- Covers the electrics box at the rear of a mower and carries the controls that a person behind the machine must reach.
- Datum: x rearward, y from the middle, z above ground.
- Box: front wall's outer face at x 280, top z 537; rear wall's outer face at x 480, top z 445.
- M4 threads in both walls at y −228, 0 and 228: z 530 in front, z 436 behind.
- Body walls stand beside it at y ±267. Each has a ledge with foam on it that seals the lid's side edge from below.
- Foam between lid and rear wall is 2 mm thick when fitted.
- Controls: stop button, key switch and start button, each for a 22 mm hole, up to 47 mm deep behind the panel; one M6 aerial.
- Rain, wash-down, cuttings. It must come off for service.
- 400 a year.

Rain has to run off and the stop button has to face the person behind, so most of the top is a panel that slopes down to the rear at 38 degrees. A short level part joins it to the front.

The lid is one sheet of 2 mm S235, cut by laser and folded three times. There is no seam on top to leak. The front skirt laps the box's wall by 15 mm and the rear skirt by 18 mm, so water drips outside. The rear skirt stands off by the 2 mm of foam. At 532 mm wide the lid has 1 mm to each body wall.

Three 22.5 mm holes lie in a row 98 mm down the slope. The stop is in the middle and the others are 110 mm to each side, out of the way of a hand that strikes it. The aerial stands at y 200. Six 4.5 mm holes in the skirts take the M4 screws.

The part in OpenSCAD (millimetres):

```openscad
// Box lid.

$fn = 96;

THIN = 2;
M4_HOLE = 4.5;
M6_HOLE = 6.6;
BOX_X = [280, 480];
LID_SCREW_Y = [-228, 0, 228];
LID_FRONT_SCREW_Z = 530;
LID_REAR_SCREW_Z = 436;
LID_KNEE = [368, 543];
LID_SLOPE = 38;
LID_Y = 266;
REAR_SEAL = [3, 2];
PANEL_HOLE = 22.5;  // switches on the lid's slope
PANEL_DOWN = 98;
STOP_Y = 0;
KEY_Y = -110;
START_Y = 110;
AERIAL_Y = 200;

front = BOX_X[0] - THIN;
rear = BOX_X[1] + REAR_SEAL[1] + THIN;
eave = LID_KNEE[1] - (rear - LID_KNEE[0]) * tan(LID_SLOPE);
front_end = LID_FRONT_SCREW_Z - 8;
rear_end = LID_REAR_SCREW_Z - 9;
bend = THIN;  // inside radius of the folds
spare = 20;   // extra depth of the outline, trimmed off below the sheet's ends
eps = 1;

// The lid's outline, drawn in to the centres of its folds.
module core() {
    offset(delta = -(bend + THIN))
        polygon([
            [rear, rear_end - spare],
            [rear, eave],
            LID_KNEE,
            [front, LID_KNEE[1]],
            [front, rear_end - spare]
        ]);
}

// The section of the folded sheet.
module folded() {
    difference() {
        offset(r = bend + THIN) core();
        offset(r = bend) core();
        // open underside
        translate([front - eps, rear_end - spare - eps])
            square([rear - front + 2 * eps, spare + eps]);
        // the front flange ends higher than the rear one
        translate([front - eps, rear_end - eps])
            square([THIN + 2 * eps, front_end - rear_end + eps]);
    }
}

// A place on the lid's slope.
module on_panel(y) {
    translate([LID_KNEE[0], y, LID_KNEE[1]])
        rotate([0, LID_SLOPE, 0])
            translate([PANEL_DOWN, 0, 0])
                children();
}

module hole(d) {
    cylinder(d = d, h = 3 * THIN, center = true);
}

difference() {
    rotate([90, 0, 0])
        linear_extrude(height = 2 * LID_Y, center = true)
            folded();

    for (y = LID_SCREW_Y, p = [[front, LID_FRONT_SCREW_Z], [rear, LID_REAR_SCREW_Z]])
        translate([p[0], y, p[1]])
            rotate([0, 90, 0])
                hole(M4_HOLE);

    for (y = [STOP_Y, KEY_Y, START_Y])
        on_panel(y) hole(PANEL_HOLE);

    on_panel(AERIAL_Y) hole(M6_HOLE);
}
```
